The pump lever of a rebar cutter hinges on this piece, which hangs under the pump body. Taking the pivot's axis as datum, the body offers a slot 22 mm above it, 1 mm deep, from 20.1 ahead to 11.6 behind, with a hole for an M8 x 16 cap screw straight above the pivot. The pivot pin is 9.95 mm. The lever is a channel, 22 mm wide inside, with 3 mm radii where its sides meet the web. Its 3 mm web starts 4 mm ahead of the pivot, with its inner face 8.5 below. It swings down 45 degrees and must stop there against this piece. A plunger's head, 16 mm across, moves up and down 20.5 behind the pivot. Pumping pulls the piece down with 3.2 kN; a hand may push the open lever on with 96 Nm. The annual need is 3,000, for use in rain and dust.

Since the screw stands right above the pivot, the pumping load pulls it straight: 3.2 kN over 36.6 mm2 is 87 MPa, with no prying. The screw's head goes up through a 14 mm bore from below and clamps a 7 mm base. That bore leaves two cheeks for the pin, 3.6 mm at their thinnest.

I mill the lug from 42CrMo4 bar to one outline, 21.2 mm wide, which leaves 0.4 mm to the lever on each side. It fills the body's slot to 0.1 mm at each end, so one screw is enough to hold it square. Its rear face stays 1 mm clear of the plunger's head.

A rebate cut at 45 degrees takes in the lever's web when it is open, and its end is the stop. It lies only about 10 mm from the pivot, so 96 Nm becomes nearly 10 kN there; that is why the lug is alloy steel. A corner-rounding cutter gives the edges of both sides 3 mm, all but the top ones, because square edges would foul the radii inside the lever. Tumbling then takes off the burrs, and blackening follows.

The part in CadQuery (millimetres):

```python
"""Lug. x runs to the rear and z up, from an origin at the tool's nose; the pivot's axis lies at PIVOT (x, z)."""

import cadquery as cq

PIVOT = (177.5, -49)
PIN_D = 10
SWING, HEEL_X, HEEL_ROOM, HEEL_W = 45, 173.5, 7.6, 21.4  # the lever's web ends at HEEL_X, and opens until that edge meets a ledge on the lug
LUG_FRONT, LUG_REAR, LUG_TOP = 157.5, 189, -27
LUG_OUTLINE = [(LUG_FRONT, LUG_TOP, 0), (LUG_FRONT, -35.5, 3.5), (165, -39, 5.5), (165, -57, 4), (186, -57, 8), (LUG_REAR, LUG_TOP, 0)]
LUG_T = 21.2
LUG_R = 3
LUG_BASE = 7
LUG_BORE_D = 14
LUG_HOLE = 8.5
LEVER_W = 28

# takes the web of the open lever; its end is the ledge
heel = (
    cq.Workplane("XY", origin=(HEEL_X, 0, PIVOT[1]))
    .box(12, HEEL_W, 2 * HEEL_ROOM, centered=(False, True, True))
    .edges("|X")
    .fillet(LUG_R)
)
rebate = (
    cq.Workplane("XY", origin=(HEEL_X, 0, PIVOT[1] - 20))
    .box(12, LEVER_W, 20, centered=(False, True, False))
    .cut(heel)
    .rotate((PIVOT[0], 0, PIVOT[1]), (PIVOT[0], 1, PIVOT[1]), SWING)
)

lug = (
    cq.Workplane("XZ")
    .polyline([(x, z) for x, z, _ in LUG_OUTLINE])
    .close()
    .extrude(LUG_T / 2, both=True)
)
for x, z, radius in LUG_OUTLINE:
    if radius:
        lug = lug.edges("|Y").edges(cq.selectors.NearestToPointSelector((x, 0, z))).fillet(radius)
lug = lug.faces("|Y").edges("not >Z").fillet(LUG_R)

pin_hole = cq.Workplane("XZ", origin=(PIVOT[0], 0, PIVOT[1])).circle(PIN_D / 2).extrude(LUG_T, both=True)
screw_hole = cq.Workplane("XY", origin=(PIVOT[0], 0, LUG_TOP)).circle(LUG_HOLE / 2).extrude(-LUG_BASE)
bore = cq.Workplane("XY", origin=(PIVOT[0], 0, LUG_TOP - LUG_BASE)).circle(LUG_BORE_D / 2).extrude(-30)

result = lug.cut(rebate).cut(pin_hole).cut(screw_hole).cut(bore)
```
